Inside a prosthetic hand, one piece carries four fingers and their servos. x runs from the wrist, y to the little finger, z to the palm.
- Knuckles (x, y, splay): index 102, −25.7, −2°; middle 117, 1.4, 10.3°; ring 103, 24.6, 17.6°; little 92, 49, 24.4°.
- Finger feet: 9 mm wide, 12–19.5 behind the knuckle, then 7.4 wide to 27.4. Seats z 2.2 and 1.2; index and little 2.4 lower. M2 screws 16.5 and 24 behind.
- Servos 23 × 12, tab holes 28 apart. Shafts cross the finger, behind the knuckle and at z: index, little 19, −17; middle 65, −17; ring 43, −2.7. Cases lie toward the little finger, that finger's own toward the thumb. Tabs 13–15 from the finger's mid-plane, holes 8.5 ahead of the shaft and 19.5 behind.
- 1.5 mm links run in each finger's mid-plane. Index and little: 190 N at 32°.
- Finger tails press 10.5 behind the knuckle, z −6 to −3: 144 N.
- Shell pegs, 4 mm, shoulders z −10.8: (31.8, 36.3), (68, −19.2), (98, −14), (96.5, 9.5). Over them the palm's columns, 6.6 mm across, stand on the frame at z −8.8.
- Hold-down: M2 screw from below at (63.1, 30.4), through a shell column that ends at z −14.4. A shell ledge at z −10.8 carries the frame on the thumb's side of the little finger.
- Battery: top z −13, under 3 mm foam that the frame squeezes to 2.2. The thumb's servo lies above, from z −7.8.
- 50 yearly.

Four fingers at four angles, with servos in two layers, make a shape that would need a costly mould. At 50 a year it is printed in PLA, lying flat, so that its ribs run along the layers.

The base is a 2 mm plate from z −10.8 to −8.8, just above the lower servos, which reach z −11. A beam up to z 1.6 ties the finger pedestals together, so one finger's load spreads to the others. Each pedestal has a pocket for the foot, with a step for its narrow rear end and holes for both screws' heat-set inserts. Its front face is the stop for the finger's tail.

The links of index and little run steeply and pry at their servos. Those posts are 5.75 mm wide and 10 or 12 mm deep, against 4.75 and 7.5 mm for the others. Slots 2.6 mm wide let the middle and ring links pass. They also cut through the roots of the index and little fingers' posts: the front index post keeps 7.3 of its 10 mm there, the rear little one 9.4 of its 12. These posts hang across the layers, a print's weak direction, so a printed frame must hold 190 N at a fitted servo's horn before the first hand is built. The 4.5 mm peg holes take up printing error between four pegs.

The part in CadQuery (millimetres):

```python
"""Servo frame."""

import math
import cadquery as cq

PLAY = 0.25
LEAD_IN = 0.3
PILOT = 1.8
INSERT_D = 3
LONG_INSERT = 6
SERVO_NOSE = -6
SERVO_TAIL = 17
SERVO_HOLES, SERVO_TABS, TAB_UNDER, TAB_OVER, SERVO_POST = (-8.5, 19.5), (-10.5, 21.5), 15, 17, 7.5
LINK_PLANE = 30
FINGERS = {"index": (102, -25.7, -2), "middle": (117, 1.4, 10.3), "ring": (103, 24.6, 17.6), "little": (92, 49, 24.4)}  # knuckle x, y, splay
PROXIMAL_TAIL = -10.5
TAIL_STOP = (-6, -3)
TAIL_STOP_WIDTH = 13.2
FOOT = (-19.5, -12)
FOOT_WIDTH = 9
FOOT_FLOOR = 2.2
SPUR_END = -27.4
SPUR_WIDTH = 7.4
SPUR_FLOOR = 1.2
FOOT_SCREWS = [(-16.5, FOOT_FLOOR), (-24, SPUR_FLOOR)]
FOOT_DROP = {"index": 2.4, "middle": 0, "ring": 0, "little": 2.4}  # the steep short links pry at their fingers' feet, which stand so much deeper in the frame
SHORT_DRIVE = dict(shaft=(-19, -17), head_posts=False, leg=10)
DRIVES = {"index": dict(SHORT_DRIVE, side=1),
          "middle": dict(shaft=(-65, -17), head_posts=True, leg=6.6, side=1),
          "ring": dict(shaft=(-43, -2.7), head_posts=True, leg=10, side=1),
          "little": dict(SHORT_DRIVE, side=-1)}
BUTTRESSES = [((-12, SERVO_NOSE - PLAY), 5), ((SERVO_TAIL + PLAY, 23), 3)]  # x and foot on the servo: posts that stand behind the tabs are wider and deeper
NOTCH_WIDTH = 15.6
FRAME_Z, PEDESTAL, PEDESTAL_WIDTH, PEDESTAL_TOP, BEAM_TOP = (-10.8, -8.8), (SPUR_END - 0.4, -11.6), 11.8, 4.2, 1.6
FRAME_SIZE = ((4, 107.4), (-31.8, 50.4))  # x and y over all
FRAME_LINE = [(29, -6.3), (34, -7.6), (58, -3), (61.5, -12), (64, -23), (71, -23), (72, -20.3), (91, -21), (100.5, -18), (102, -10), (106.6, -6.4),
              (104.4, 5), (100.5, 8), (99.5, 13), (93.6, 15.5), (90.4, 26), (93.5, 27.5), (91, 33.5), (86, 34.8), (83.5, 40), (67, 33.5), (60, 37), (36, 39.8), (28, 39.8),
              (28, 30.4), (33, 30.4), (35, 28.4), (35, 24), (4, 24), (4, 2), (28.6, 2)]  # with an open notch for the servos' leads, and a shelf between the battery and the thumb's servo
BEAM_LINE = [(74.5, -19.5), (91, -20), (94.3, -16), (96, -10), (105, -7), (103, 4.5), (93.5, 6), (93, 15), (89.5, 26), (82.5, 39.5), (68.5, 33), (75, 14), (86, 2), (86, -6), (74.5, -14.5)]  # ties the pedestals together
FRAME_LEGS = {"middle": [(-54, 1.3, 4), (-47, -3.7, -1.3)], "ring": [(-58, -6, -3.6)]}  # rear end and sides of each rib
LINK_WAY, HORN_WAY, RIB_TOP = 2.6, 9, -1.8  # widths of the ways under the pedestals
LINK_WAYS = {"middle": (-70, -13), "ring": (-50, -12)}  # rear end and floor
LINK_ROOF, HORN_ROOF = [(-70, -1.6), (PEDESTAL[0], -1.6), (-26, -2.8), (-22, -2.8), (-18.5, -1.8), (0, -1.8)], [(-31, -5.2), (-15, -5.2), (PEDESTAL[1], -3), (0, -3)]  # x, z
FRAME_TOE = ((-14, -3.2), (-13, -8.2), (FRAME_Z[0], -7))  # in the little finger's frame: it stands on a ledge of the shell
COLUMNS = [(31.8, 36.3), (68, -19.2), (98, -14), (96.5, 9.5)]
COLUMN_D = 6.6
COLUMN_SEAT = -14.4
SPIGOT_HOLE = 4.5
ANCHOR = (63.1, 30.4)
ANCHOR_RIBS = {"little": ((-34, -25.4), (-9.5, -4.6), (COLUMN_SEAT, FRAME_Z[0])), "ring": ((-36.5, -29), (15.5, 19.5), (FRAME_Z[1], -5.2))}  # in those fingers' frames: they tie the hold-down screw's boss to the beam
JACK_AT = (33, -13, -27.6)
JACK_PANEL = 3
JACK_NUT = (10, 2)

AT = {name: cq.Location((x, y, 0), (0, 0, 1), splay) for name, (x, y, splay) in FINGERS.items()}
JACK = cq.Location(JACK_AT, (1, 0, 0), 180)


def servo_at(name):
    """A finger servo's case in the hand."""
    (x, z), side = DRIVES[name]["shaft"], DRIVES[name]["side"]
    return AT[name] * cq.Location(cq.Plane((x, side * LINK_PLANE, z), (-1, 0, 0), (0, -side, 0)))


def foot_screws(name):
    """Where a finger's two screws enter the frame."""
    return [(x, z - FOOT_DROP[name]) for x, z in FOOT_SCREWS]


def place(part, at):
    return cq.Workplane(obj=part.val().moved(at))


def block(x, y, z):
    return cq.Workplane("XY", origin=(x[0], y[0], z[0])).box(x[1] - x[0], y[1] - y[0], z[1] - z[0], centered=False)


def rod(x, y, z, d):
    return cq.Workplane("XY", origin=(x, y, z[0])).circle(d / 2).extrude(z[1] - z[0])


def bore(x, y, mouth, end, d):
    """A blind upright hole, with a lead-in at its mouth."""
    r, step = d / 2, math.copysign(LEAD_IN, end - mouth)
    profile = [(0, mouth), (r + LEAD_IN, mouth), (r, mouth + step), (r, end), (0, end)]
    return cq.Workplane("XZ", origin=(x, y, 0)).polyline(profile).close().revolve(360, (0, 0, 0), (0, 1, 0))


def prism(points, y):
    """A side view, drawn in x and z, from y[0] to y[1]."""
    return cq.Workplane("XZ", origin=(0, y[1], 0)).polyline(points).close().extrude(y[1] - y[0])


def slab(points, z):
    return cq.Workplane("XY", origin=(0, 0, z[0])).polyline(points).close().extrude(z[1] - z[0])


def both(width):
    return (-width / 2, width / 2)


def servo_posts(z, y):
    """Two posts beside a servo's case, and the pilots of their tab screws."""
    posts = (
        block((SERVO_TABS[0] - 0.5, SERVO_NOSE - PLAY), y, z)
        .union(block((SERVO_TAIL + PLAY, SERVO_TABS[1] + 0.5), y, z))
    )
    pilots = [rod(x, 0, (z[0] - 0.1, z[1] + 0.1), PILOT) for x in SERVO_HOLES]
    return posts, pilots


UNDER_TABS, OVER_TABS = (TAB_UNDER - SERVO_POST, TAB_UNDER), (TAB_OVER, TAB_OVER + SERVO_POST)

ways = cq.Workplane("XY")
for name in FINGERS:
    roof, width = (LINK_ROOF, LINK_WAY) if name in LINK_WAYS else (HORN_ROOF, HORN_WAY)
    rear, floor = LINK_WAYS.get(name, (HORN_ROOF[0][0], FRAME_Z[0]))
    way = (
        prism([(rear, floor), (rear, roof[0][1]), *roof[1:], (0, floor)], both(width))
        .union(block((FOOT[0] - 0.15, 0), both(FOOT_WIDTH + 0.3), (FOOT_FLOOR - FOOT_DROP[name], 10)))
        .union(block((PEDESTAL[0], FOOT[0] + 0.1), both(SPUR_WIDTH + 0.3), (SPUR_FLOOR - FOOT_DROP[name], 10)))
        .union(block((PEDESTAL[1], 5), both(NOTCH_WIDTH), (TAIL_STOP[1], 10)))  # room for the finger's tail, down to its stop
        .union(prism([(PROXIMAL_TAIL - 0.5, TAIL_STOP[1]), (PROXIMAL_TAIL, TAIL_STOP[1] - 0.5), (PROXIMAL_TAIL, FRAME_Z[1]), (-9, FRAME_Z[1]), (-9, FRAME_Z[0]), (5, FRAME_Z[0]), (5, TAIL_STOP[1])],
                     both(NOTCH_WIDTH)))
    )
    for x, z in foot_screws(name):
        way = way.union(bore(x, 0, z, z - LONG_INSERT, INSERT_D))
    ways = ways.union(place(way, AT[name]))
ways = (
    ways
    .union(place(block((-70, -54), (-3.5, 4.4), (-13.9, 0)), AT["middle"]))  # room for the horn
    .union(place(block((-54, -49), (-3.5, 0), (LINK_WAYS["middle"][1], FRAME_Z[0])), AT["middle"]))  # the link's way opens through the face of the index servo's post
    .union(place(block((-40, PEDESTAL[0]), both(LINK_WAY), (RIB_TOP, 10)), AT["ring"]))  # its link rises here
)
for x, y in COLUMNS:
    ways = ways.union(bore(x, y, FRAME_Z[0], FRAME_Z[1], SPIGOT_HOLE)).union(rod(x, y, (FRAME_Z[1], 10), COLUMN_D + 0.6))
ways = ways.union(bore(*ANCHOR, COLUMN_SEAT, FRAME_Z[1], INSERT_D))
# room for the charge socket's nut, up to z -22: the frame ends above it, so nothing is cut
ways = ways.union(place(block(both(14), both(JACK_NUT[0] + 2.4), (-JACK_PANEL - JACK_NUT[1] - 0.6, 0)), JACK))

frame = (
    slab(FRAME_LINE, FRAME_Z)
    .union(slab(BEAM_LINE, (FRAME_Z[1], BEAM_TOP)))
    .union(rod(*ANCHOR, (COLUMN_SEAT, FRAME_Z[1]), COLUMN_D))
)
for name, rib in ANCHOR_RIBS.items():
    frame = frame.union(place(block(*rib), AT[name]))
for name, drive in DRIVES.items():
    reach = (FRAME_Z[1] - drive["shaft"][1]) * -drive["side"]
    height = sorted((reach, -math.copysign(4.6, reach)))
    posts, pilots = servo_posts(OVER_TABS if drive["head_posts"] else UNDER_TABS, height)
    for x, foot in () if drive["head_posts"] else BUTTRESSES:
        posts = posts.union(block(x, height, (foot, TAB_UNDER)))
    frame = frame.union(place(posts, servo_at(name)))
    for pilot in pilots:
        frame = frame.cut(place(pilot, servo_at(name)))

    low = FRAME_Z[0] if name in LINK_WAYS else TAIL_STOP[0]
    pedestal = (
        block(PEDESTAL, both(PEDESTAL_WIDTH), (low, PEDESTAL_TOP))
        .union(block((PROXIMAL_TAIL - 5, PROXIMAL_TAIL), both(TAIL_STOP_WIDTH), (low, BEAM_TOP)))
        .union(block((PEDESTAL[0], PROXIMAL_TAIL), sorted((0, drive["side"] * drive["leg"])), (FRAME_Z[0], BEAM_TOP)))
    )
    for rear, *sides in FRAME_LEGS.get(name, ()):
        pedestal = pedestal.union(block((rear, PEDESTAL[0]), sides, (FRAME_Z[0], RIB_TOP)))
    frame = frame.union(place(pedestal, AT[name]))
frame = (
    frame
    .union(place(block((-47, -42), (-3.7, 4), (RIB_TOP, RIB_TOP + 2.2)), AT["middle"]))  # tie over the link's way
    .union(place(block(*FRAME_TOE), AT["little"]))
    .cut(ways)
    .intersect(block(*FRAME_SIZE, (-30, 10)))
)

result = frame
```
